To fasten a transceiver by hand, two screws enter M3 x 0.5 holes in the host's panel by at least 4 mm each, and when undone their tips must draw back level with the panel's face. In mm outward from that face, each runs in a fixed sleeve with a 3.2 bore, which widens to 4 from 3.2 on and ends at 11.1 with a 5.7 rim that stops the head; a spring of 3.2 inside diameter stands in the wide part, surrounds the shank and pushes the head outward; and a knob with a 6.1 seat, 2 deep above a step at 16, must turn with the head. They are used indoors and swapped often; 20,000 a year.

At 20,000 a year, cold heading wastes less metal than turning, and rolling gives a smooth thread. Stainless steel 304, passivated, needs no plating that would wear off the thread.

The length under the head is 16 mm. Retracted, the tip is level with the panel; pushed until the head meets the sleeve at 11.1 mm, it stands 4.9 mm in, with 4.6 mm beyond the tip's chamfer. The thread is 8 mm long, and the 2.7 mm shank behind it clears the spring. Rolled straight on 2.7 mm wire, the thread would come out too thick for the panel's holes, so the header first extrudes those 8 mm to about 2.63 mm.

The head, 6.2 x 2 mm, is 0.1 mm larger than the knob's seat, and its knurl bites there. It takes 60 mm³ of metal, or 10.5 mm of 2.7 mm wire. That is 3.9 diameters, too much for one blow, so it is headed in two. A slot 0.8 mm wide lets a screwdriver free a tight screw.

The part in CadQuery (millimetres):

```python
"""Thumbscrew. M3 x 0.5 for the host's panel; the knurled head is pressed into the knob, down to its step. Thread and knurl are drawn plain, at their outer diameters."""

import cadquery as cq

EDGE = 0.25
KNOB_D = 8
KNOB_END = 18
M3 = 3
THREAD_L = 8
SHANK_D = 2.7
SCREW_L = 16
HEAD_D = 6.2
SLOT_W = 0.8
SLOT_DEPTH = 0.9


def turned(*outline):
    """A body of revolution about z, from (diameter, z) corners."""
    return (
        cq.Workplane("XZ")
        .polyline([(d / 2, z) for d, z in outline])
        .close()
        .revolve(360, (0, 0), (0, 1))
    )


screw = turned((0, 0), (M3 - 0.6, 0), (M3, 0.3), (M3, THREAD_L), (SHANK_D, THREAD_L), (SHANK_D, SCREW_L),
               (HEAD_D, SCREW_L), (HEAD_D, KNOB_END - EDGE), (HEAD_D - 2 * EDGE, KNOB_END), (0, KNOB_END))
slot = (
    cq.Workplane("XY", origin=(0, 0, KNOB_END))
    .rect(KNOB_D, SLOT_W)
    .extrude(-SLOT_DEPTH)
)

result = screw.cut(slot)
```
